This is the skewer that a doner stack is built on. It stands upright in a turning hub and is lifted out for loading.

Heights are from the floor of the hub's socket. A foot, 24 mm tall, stands on that floor, and a disc with its top at 114 mm carries the meat. Both get holes to suit your section. At the top, a loose round socket of 18.5 mm bore steadies you: its mouth is at 919 mm, the end of its bore at 959 mm.

Loads: 2,000 N of meat on the disc, its centre up to 20 mm off the axis; 30 N sideways from the knife anywhere; 35 N m of torque. The meat mustn't slip round. It touches food and is roasted and washed daily. We build 200 machines a year, one in each.

Meat slips on a round bar, so I want a square one, as thick as the top socket allows. A 12.7 mm square has a diagonal of 17.96 mm, which turns in the 18.5 mm bore with about a quarter of a millimetre a side.

The off-centre stack is the worst load. It gives 2,000 N × 20 mm = 40 N m, of which 36 N m bends the bar just above the disc: 36,000 / 341 = 106 MPa on the faces, and 150 MPa on the corners if the stack leans that way. The knife adds at most 30 MPa, and peak torque is 82 MPa in shear. Stainless 304 yields at about 205 MPa, so it carries that with little to spare, and it is fit for food.

The bar is sawn to 953 mm, starting 2 mm above the foot's underside, so its tip ends 4 mm short of the socket's bore end. The last 14 mm are ground on four sides to a 4 mm end, which pierces the meat and finds the socket. A 3 mm cross hole lies 4 mm above the foot.

CAD program (FreeCAD, mm):

```python
"""Spit. The floor of the hub's socket lies at z = 215."""

import FreeCAD as App
import Part
from FreeCAD import Vector

X, Y = Vector(1, 0, 0), Vector(0, 1, 0)
HUB_TOP = 217
SPIT = 12.7
SPIT_TOP = 1170
SPIT_HOLE = (3, 243)
SPIT_POINT = (4, 14)


def prism(points, way):
    """A solid drawn from a closed outline along way."""
    return Part.Face(Part.makePolygon(points + points[:1])).extrude(way)


half = [(SPIT / 2, HUB_TOP), (SPIT / 2, SPIT_TOP - SPIT_POINT[1]), (SPIT_POINT[0] / 2, SPIT_TOP)]
corners = half + [(-u, z) for u, z in half[::-1]]

along_x = prism([Vector(-SPIT / 2, u, z) for u, z in corners], X * SPIT)
along_y = prism([Vector(u, -SPIT / 2, z) for u, z in corners], Y * SPIT)
spit = along_x.common(along_y).removeSplitter()

hole = Part.makeCylinder(SPIT_HOLE[0] / 2, 2 * SPIT, Vector(-SPIT, 0, SPIT_HOLE[1]), X)

result = spit.cut(hole)
Part.show(result)
```
